Six wheels carry a toy rover of at most 100 g. The middle two are driven, the others roll freely, and all six should be the same piece to save tools. In mm, x outward from the rover's middle plane:

- Axle: a fixed split acetal pin 4 across, with two springy barbs 5 across whose catching faces are at x 24.9 and whose tips end at x 26.3.
- Inner thrust face: x 19.3, 8.2 across, on a boss 14.2 across that ends at x 18.4.
- Drive, middle wheels only: a gear of 24 teeth, module 0.8, 20 degrees, unshifted, tip radius 10.4, from x 18.6 to 21.8. Its axis is 15 from the axle.
- Rolling radius 13; nothing beyond x 40.
- Load 0.5 N a wheel; up to 19 mN m if one wheel takes the whole stalled drive.
- Smooth tables and floors, pushed on by hand.
- 600,000 a year.

At 600,000 a year one tool for all positions pays, so every wheel carries the drive teeth, also where nothing meshes with them. ABS is cheap, and runs well enough on an acetal pin at 0.5 N.

With 24 teeth on the mating gear, 13 teeth give standard centres of 14.8 mm. A profile shift of 0.25 brings them to 15 and also avoids undercut, which 13 teeth would otherwise have. The teeth lie from x 19.6 to 22.2, so they overlap the gear by 2.2 mm.

The bore is 4.2 mm and ends at x 24.6, 0.3 mm short of the barbs, which sit in a recess. A dished web leads from the hub out to a drum with walls of about 1 mm, stiffened by five pairs of ribs.

Five tread pads have their crown at x 25.6 and fall away outward. The floor's push then acts only 1 mm beyond the bore, which keeps the wheel from tilting hard on its pin. The mould parts at that crown.

CAD program (FreeCAD, mm):

```python
"""Wheel."""

import FreeCAD as App
import Part
from FreeCAD import Vector
from math import acos, cos, degrees, pi, radians, sin, tan

PLAY = 0.2  # a running fit
GAP = 0.1
LEAD = 0.3  # lead-in chamfer
WHEEL_R = 13


def toward(start, length, angle):
    """The point that lies a length from start, at an angle from the first axis."""
    return start[0] + length * cos(radians(angle)), start[1] + length * sin(radians(angle))


HUB_PINION = (0.8, 13, 0.25, 6.05)
PRESSURE_ANGLE, THINNING = 20, 0.11  # each tooth is thinned by so many modules, for backlash
TEETH_X = 22.2
RECESS_X = 23.6
CONE_X = 24.3
DRUM_IN = 25.2
TREAD_X = 25.6
NOTCH_X = 33.5
DRUM_OUT = 36.5
SPIGOT_END, HUB_END = 19.3, 24.6  # a wheel's bore runs from the one to the other
DRUM_R, CONE_R, FLOOR_R, RECESS_R, TREADS, TREAD_ARC, NOTCH_ARC = 12.55, 11, 8, 4.7, 5, 62, 11
TREAD_DRAFT = 0.8
AXLE_D = 4

ORIGIN, AXIS = Vector(0, 0, 0), Vector(1, 0, 0)


def outline(x, points):
    """A closed wire through points (y, z) at x."""
    corners = [Vector(x, y, z) for y, z in points]
    return Part.makePolygon(corners + corners[:1])


def teeth(x, module, count, shift, tip):
    """Involute teeth, the first along the y axis."""
    alpha, pitch = radians(PRESSURE_ANGLE), module * count / 2
    base, root = pitch * cos(alpha), pitch - module * (1.35 - shift)
    start = max(base, root)

    def half(r):
        roll = acos(base / max(r, base))
        return degrees((pi / 2 + 2 * shift * tan(alpha) - THINNING) / count + tan(alpha) - alpha - tan(roll) + roll)

    def flank(k, way):
        return [Vector(x, *toward((0, 0), r, 360 * k / count + way * half(r))) for r in (root, start, (start + tip) / 2, tip)]

    edges = []
    for k in range(count):
        rising, falling = flank(k, -1), flank(k, 1)
        if start > root:
            edges.append(Part.LineSegment(rising[0], rising[1]).toShape())
        edges.append(Part.Arc(*rising[1:]).toShape())
        edges.append(Part.LineSegment(rising[3], falling[3]).toShape())
        edges.append(Part.Arc(falling[3], falling[2], falling[1]).toShape())
        if start > root:
            edges.append(Part.LineSegment(falling[1], falling[0]).toShape())
        edges.append(Part.LineSegment(falling[0], flank(k + 1, -1)[0]).toShape())
    return Part.Face(Part.Wire(edges))


def spun(profile, seam):
    """A profile of (radius, height) revolved about the x axis, with its seam at an angle from the y axis."""
    corners = [Vector(h, *toward((0, 0), r, seam)) for r, h in profile]
    return Part.Face(Part.makePolygon(corners + corners[:1])).revolve(ORIGIN, AXIS, 360)


def tread_fall(x):
    return (x - TREAD_X) * tan(radians(TREAD_DRAFT))


def tread_pads(angles):
    """Notched at the outer edge. They are highest at the inner edge, so that the load stands close to the bore."""
    end, gap = DRUM_OUT - 0.7, 360 / TREADS - TREAD_ARC

    def wedge(x, arc, middle):
        return outline(x, [toward((0, 0), r, middle + k * arc / 2) for r, k in ((CONE_R, -1), (WHEEL_R + 1, -1), (WHEEL_R + 1, 1), (CONE_R, 1))])

    # The seam falls in a gap between pads
    pads = spun([(DRUM_R - 0.7, TREAD_X), (WHEEL_R, TREAD_X), (WHEEL_R - tread_fall(end), end), (DRUM_R - 0.7, end)], 180 / TREADS)
    for angle in angles:
        pads = pads.cut(Part.makeLoft([wedge(x, arc, angle + 180 / TREADS) for x, arc in ((TREAD_X, gap), (end, gap + 2))], True, True))
        pads = pads.cut(Part.makeLoft([wedge(x, arc, angle) for x, arc in ((NOTCH_X, NOTCH_ARC), (end, NOTCH_ARC + 8))], True, True))
    return pads


def make_wheel():
    treads = [360 * k / TREADS for k in range(TREADS)]
    drum_in, web, collar = DRUM_R - 1.15, CONE_X + 1.25, HUB_PINION[3] + 0.05
    bore, seat = (AXLE_D + PLAY) / 2, SPIGOT_END + GAP

    # Hub, dished web and drum; the seam runs under a rib and a pinion tooth
    hub = spun([(bore + 1, seat), (4.35, seat + PLAY), (4.38, TEETH_X), (collar, TEETH_X), (collar + 0.05, CONE_X), (FLOOR_R, CONE_X), (CONE_R, DRUM_IN),
                (DRUM_R - 0.1, DRUM_IN), (DRUM_R, TREAD_X), (DRUM_R - tread_fall(DRUM_OUT), DRUM_OUT), (drum_in, DRUM_OUT), (drum_in - 0.11, web + 0.9), (FLOOR_R - 0.5, web), (RECESS_R, web),
                (RECESS_R - 0.05, RECESS_X), (bore + 1.1, RECESS_X), (bore + 1, HUB_END), (bore, HUB_END), (bore, seat + LEAD), (bore + LEAD, seat)], 82)

    # Five pairs of ribs
    ribs = []
    rows = [(web - 0.3, 7, 11.6, 0.58), (DRUM_OUT - 2, 10.7, 11.7, 0.46)]
    for angle in treads:
        for v in (-1.7, 1.7):
            rib = Part.makeLoft([outline(x, [(r0, v - half), (r1, v - half), (r1, v + half), (r0, v + half)]) for x, r0, r1, half in rows], True, True)
            ribs.append(rib.rotated(ORIGIN, AXIS, angle))

    # Pinion on the hub
    pinion = teeth(TEETH_X, *HUB_PINION).extrude(Vector(-2.6, 0, 0))
    pinion = pinion.cut(Part.makeCylinder(4, 2.6, Vector(TEETH_X, 0, 0), Vector(-1, 0, 0)))

    return hub.multiFuse(ribs + [pinion]).fuse(tread_pads(treads)).removeSplitter()


result = make_wheel()
Part.show(result)
```
